Needed: a bracket for the round socket into which a drone's crew plugs the sensor lead. It stands at the hub's rim and faces the socket forward.

Datum: midway between two M3 screws that rise from the hub, on the face of their nuts; x forward.

- The screws are at x = ±16 mm and end 8.5 mm above the datum. Lock nuts go on top.
- The socket has a 16 mm thread, a 19 mm flange in front and a 19 mm hexagon nut behind. Its body reaches 12 mm back from the flange and must clear the screws.
- The socket's face lies 26 mm forward of the datum.
- Gloved hands push and pull with up to 50 N along x.
- Outdoor use; 400 a year.

An angle in 2 mm sheet does this with one laser cut and one bend. I take 5052-H32, which bends well at a 2 mm inside radius, and anodise it.

The socket's height decides the shape. Its body reaches back over the front screw, which ends 8.5 mm up. With the socket's centre at 20 mm, the body's underside is at 12 mm and clears the screw by 3.5 mm. The hexagon nut behind also stays above the bend.

The upright is 24 mm wide with a round top, and its 16.2 mm hole leaves about 4 mm of metal round the thread. A 50 N push, 19 mm above the middle of the foot's sheet, bends the foot with about 950 N mm. At the front screw hole, where 20.8 mm of width is left, that is 68 MPa, well under yield. The foot runs back 21 mm from the datum to take both screws in 3.2 mm holes, so the bracket can't turn.

The part in CadQuery (millimetres):

```python
"""Socket bracket. Angle on two screws of the hub; the origin lies midway between them, on the face of their nuts. It aims the socket forward, along x."""

import cadquery as cq

M3_CLEAR = 3.2
CLAMP_PITCH = 32
SOCKET_D = 16
SOCKET_HIGH = 20
SOCKET_EAR = 24
ANGLE_THICK, ANGLE_BEND_R, ANGLE_HEEL, ANGLE_FACE = 2, 2, -21, 24


def socket_ear():
    """The bracket's upright, as seen along its socket."""
    return (
        cq.Workplane("YZ")
        .moveTo(-SOCKET_EAR / 2, 0)
        .lineTo(SOCKET_EAR / 2, 0)
        .lineTo(SOCKET_EAR / 2, SOCKET_HIGH)
        .threePointArc((0, SOCKET_HIGH + SOCKET_EAR / 2), (-SOCKET_EAR / 2, SOCKET_HIGH))
        .close()
        .moveTo(0, SOCKET_HIGH)
        .circle((SOCKET_D + 0.2) / 2)
    )


outer, bend_top = ANGLE_FACE + ANGLE_THICK, ANGLE_THICK + ANGLE_BEND_R
bracket = (
    cq.Workplane("XZ")
    .moveTo(ANGLE_HEEL, 0)
    .lineTo(outer - bend_top, 0)
    .tangentArcPoint((outer, bend_top), relative=False)
    .lineTo(outer, 2 * SOCKET_EAR)
    .lineTo(ANGLE_FACE, 2 * SOCKET_EAR)
    .lineTo(ANGLE_FACE, bend_top)
    .tangentArcPoint((ANGLE_FACE - ANGLE_BEND_R, ANGLE_THICK), relative=False)
    .lineTo(ANGLE_HEEL, ANGLE_THICK)
    .close()
    .extrude(SOCKET_EAR, both=True)
    .intersect(socket_ear().extrude(outer, both=True))
)
screws = (
    cq.Workplane("XY", origin=(0, 0, -ANGLE_THICK))
    .pushPoints([(-CLAMP_PITCH / 2, 0), (CLAMP_PITCH / 2, 0)])
    .circle(M3_CLEAR / 2)
    .extrude(3 * ANGLE_THICK)
)

result = bracket.cut(screws)
```
